Holds a teaching pointer on the lower end of a robot's shaft. It is taken off for production tools and must go back at the same angle and height.

- Datum: the shaft's end face and axis, up into the robot.
- Shaft: 20 mm h7, with a flat 9 mm from the axis over the lowest 28 mm. A retaining ring, 26.6 mm across, has its underside at 34.25 mm.
- Pointer bracket: a flat plate 36 mm wide, 17 mm from the axis on the flat's side. Two M4 screws, 26 mm apart, at 13.25 mm height, with a 4.5 mm access hole midway between them.
- Load: a knock of 50 N at the pointer, 34 mm from the axis, which is 1.7 N m.
- Handled often, indoors. 1,000 a year.

The clamp must grip without marking an h7 seat, and repeat both angle and height. I mill it from 6061-T6 and anodise it black against wear from handling. Sharp outer edges can cut a hand and are the first place where the anodising wears through, so those of body and neck are broken by 0.5 mm before the part is anodised. The mouths of slit and holes are deburred.

The body is 39 × 36 × 30 mm with a 20 mm bore. A 1.5 mm slit at the back is closed by two M4 screws, one above the other, so the grip is even along the shaft. At 4 kN each, friction holds about 2 × 0.12 × 8,000 N × 10 mm = 19 N m, far above the 1.7 N m of a knock.

A round neck, 31 mm across and 6 mm high, rises to the retaining ring. At 33 mm its foot would stand only 0.5 mm behind the front face, where the broken edge would run into it; 31 mm leaves 1 mm of flat between them. Pushing the clamp up against the ring sets its height.

The front face takes the bracket on two M4 threads. Between them an M4 set screw passes through to the shaft's flat and sets the angle. Its key goes in through the bracket's access hole.

The model, in build123d:

```python
"""Tool clamp. Grips the 20 h7 seat of the robot's shaft, here called the quill; a set screw on the flat clocks it.

z = 0 is the clamp's underside, 1.75 mm below the shaft's end face; x points toward the bracket."""

import math
from typing import NamedTuple
from build123d import *

LEAD_IN = 0.5
EDGE_BREAK = 0.5  # of cut edges that a hand meets
PITCH = {2.5: 0.45, 3: 0.5, 4: 0.7, 5: 0.8, 10: 1.5}
CLEARANCE = {2.5: 2.9, 3: 3.4, 4: 4.5, 5: 5.5, 10: 11}
COUNTERBORE = {3: 6.5, 4: 8, 5: 10, 10: 18}
DRILL_POINT = 140
QUILL_D = 20
SLIT = 1.5
CLAMP_SEAT_Y = 5
TOOL_X, TOOL_W, TOOL_H, TOOL_NECK_D, TOOL_NECK_H = (-22, 17), 36, 30, 31, 6  # the neck stays clear of the broken front edge


def slope(degrees):
    return math.tan(math.radians(degrees))


def disc(d, z0, z1, spots=((0, 0),), mode=Mode.ADD, draft=0):
    """Cylinders that are d across at z0; with draft they narrow toward z1."""
    r0, r1 = d / 2, d / 2 - abs(z1 - z0) * slope(draft)
    with Locations(*[(x, y, (z0 + z1) / 2) for x, y in spots]):
        if draft:
            Cone(*((r0, r1) if z1 > z0 else (r1, r0)), abs(z1 - z0), mode=mode)
        else:
            Cylinder(r0, abs(z1 - z0), mode=mode)


def block(x, y, z, mode=Mode.ADD):
    """A box between three pairs of coordinates."""
    with Locations((sum(x) / 2, sum(y) / 2, sum(z) / 2)):
        Box(abs(x[1] - x[0]), abs(y[1] - y[0]), abs(z[1] - z[0]), mode=mode)


def span(width, middle=0):
    return middle - width / 2, middle + width / 2


class Holes(NamedTuple):
    """Like holes: their mouths, the way out of them, diameter, full depth, and how they are made."""
    mouths: list
    out: tuple
    d: float
    depth: float
    kind: str = "drill"  # drill, flat, tap, ream, sink, or seat: a bored pocket with a lead-in

    @property
    def pilot(self):
        """Diameter and full depth of the drilled hole."""
        if self.kind == "tap":
            return self.d - PITCH[self.d], self.depth + 2 * PITCH[self.d]
        return (round(self.d - 0.2, 1), self.depth + 1) if self.kind == "ream" else (self.d, self.depth)

    def places(self, lift=0):
        """Where screws stand, lift above the mouths."""
        return [Plane(Vector(mouth) + Vector(self.out) * lift, z_dir=self.out).location for mouth in self.mouths]


UP = (0, 0, 1)
BACK = (0, 1, 0)
RIGHT = (1, 0, 0)


def holes(spots, z, out, d, depth, kind="drill"):
    return Holes([(x, y, z) for x, y in spots], out, d, depth, kind)


def drill(table):
    """Cuts every hole of a table out of the part in hand."""
    tools = []
    for hole in table.values():
        core, deep = hole.pilot
        point = [(0, -deep - core / 2 / slope(DRILL_POINT / 2)), (core, -deep)]
        stepped = [*point, (core, -hole.depth), (hole.d, -hole.depth), (hole.d, 0)]
        contour = {"drill": [*point, (hole.d, 0)], "tap": stepped, "ream": stepped, "sink": [(0, -hole.d / 2), (hole.d, 0)],
                   "flat": [(0, -deep), (hole.d, -deep), (hole.d, 0)],
                   "seat": [(0, -deep), (hole.d, -deep), (hole.d, -LEAD_IN), (hole.d + 2 * LEAD_IN, 0)]}[hole.kind]
        with BuildPart(mode=Mode.PRIVATE) as tool:
            with BuildSketch(Plane.XZ):
                Polygon(*[(d / 2, z) for d, z in contour], (0, 0), align=None)
            revolve(axis=Axis.Z)
        tools += [place * tool.part for place in hole.places()]
    if tools:
        add(tools, mode=Mode.SUBTRACT)


def pinch_holes(x, heights, half_width):
    """Holes for M4 screws across a slit that lies in the plane y = 0."""
    at = lambda y: [(x, y, z) for z in heights]
    return {"Clamp screw heads": Holes(at(half_width), BACK, COUNTERBORE[4], half_width - CLAMP_SEAT_Y, "flat"),
            "Clamp screw ways": Holes(at(CLAMP_SEAT_Y), BACK, CLEARANCE[4], CLAMP_SEAT_Y - 0.5),
            "Clamp screws": Holes(at(0), BACK, 4, 15, "tap")}


HOLDER_SCREWS = [(TOOL_X[1], y, TOOL_H / 2) for y in (-13, 13)]
TOOL_CLAMP_HOLES = {"Quill seat": holes([(0, 0)], TOOL_H + TOOL_NECK_H, UP, QUILL_D, TOOL_H + TOOL_NECK_H + 1, "seat"),
                    **pinch_holes(TOOL_X[0] + 6, (8, TOOL_H - 8), TOOL_W / 2),
                    "Holder screws": Holes(HOLDER_SCREWS, RIGHT, 4, 9, "tap"),
                    "Set screw": Holes([(TOOL_X[1], 0, TOOL_H / 2)], RIGHT, 4, 9, "tap")}

with BuildPart() as clamp:
    block(TOOL_X, span(TOOL_W), (0, TOOL_H))
    chamfer(clamp.edges(), EDGE_BREAK)
    disc(TOOL_NECK_D, TOOL_H, TOOL_H + TOOL_NECK_H)
    chamfer(clamp.edges().group_by(Axis.Z)[-1], EDGE_BREAK)
    block((TOOL_X[0], 0), span(SLIT), (0, TOOL_H + TOOL_NECK_H), Mode.SUBTRACT)
    drill(TOOL_CLAMP_HOLES)

result = clamp.part
```
